Holds the outer bearing of a small helicopter's tail rotor shaft, in line with the motor that drives it.

- Datum: the shaft's axis and the case's outer face.
- Case: a web 8 mm thick with a 19 mm bore. The motor sits behind it, with four M3 threads on a 30 mm circle.
- Bearing: 696, 6 × 15 × 5 mm, from 22 to 27 mm out from the face.
- Inside turns a 12 mm coupling with two set screws, 5 and 13 mm out. A hex key must reach them.
- Room: 21 mm radius at the face, 13 mm radius beyond 10 mm out, and nothing past 29.5 mm, where the pitch control slides.
- The rotor overhangs the bearing by about 50 mm and turns at 5,850 rpm.
- Outdoors, wet; 200 a year.

Everything here depends on concentricity, so the housing is turned, in 6061. A 3 mm long spigot of 18.96 mm centres it in the case's bore. A flange 38 mm across and 3 mm thick takes four 3.4 mm holes on the motor's own circle, so one set of screws clamps housing, case and motor together. The spigot does not centre the motor, whose screws have 0.2 mm of play each way in their holes. The shaft does that, so the screws are tightened only once it sits in its bearing and turns freely.

A tube of 19 mm outside diameter reaches out to the bearing. Its bore is one straight 14.99 mm cut, with about 1.5 mm of air round the coupling and 2 mm of wall. The bearing is pressed in from the motor end until it meets a lip with a 12 mm opening. The price is a long press, but there is no second bore to misalign.

The lip is 1.5 mm thick and ends 28.5 mm from the face, short of the sliding control. Two 3.5 mm holes through one side let the key reach the set screws.

The part in FreeCAD (millimetres):

```python
"""Tail housing."""

import math
import FreeCAD as App
import Part
from FreeCAD import Vector

X = Vector(1, 0, 0)
Z = Vector(0, 0, 1)
N7 = 0.01


def polar(r, angle):
    return r * math.cos(math.radians(angle)), r * math.sin(math.radians(angle))


def circle_of(r, count, first=0):
    return [polar(r, first + k * 360 / count) for k in range(count)]


SPINE_Y = (-3, 5)
TAIL_MOTOR_SCREWS = circle_of(15, 4, 45)  # motor face: 4 x M3 on a 30 circle


def turned(profile):
    """Revolves (radius, z) points about the z axis."""
    points = [Vector(0, r, z) for r, z in profile]
    face = Part.Face(Part.makePolygon(points + points[:1]))
    return face.revolve(Vector(0, 0, 0), Z, 360)


def drill(spots, way, d, depth):
    """Drills for through holes, 1 longer than the depth at both ends."""
    return [Part.makeCylinder(d / 2, depth + 2, Vector(*spot) - way, way) for spot in spots]


def at_z(points, z):
    return [(x, y, z) for x, y in points]


TAIL_BEARING_Y = 27
COUPLING_SCREWS = (10, 18)


def make_tail_housing():
    """z runs out along the shaft's axis; the case's outer face lies at z = 5"""
    y, z, r = SPINE_Y[1], TAIL_BEARING_Y + 5, (15 - N7) / 2  # bearing 696
    p = turned([(r, y - 2.6), (7.9, y - 3), (9.1, y - 3), (9.48, y - 2.6), (9.48, y), (19, y), (19, y + 3), (9.5, y + 3), (9.5, z + 1), (9, z + 1.5), (6, z + 1.5), (6, z), (r, z)])
    tools = drill(at_z(TAIL_MOTOR_SCREWS, y), Z, 3.4, 3)
    tools += drill([(9.5, 0, at) for at in COUPLING_SCREWS], -X, 3.5, 3)  # for the key of the coupling's screws
    return p.cut(tools)


result = make_tail_housing()
Part.show(result)
```
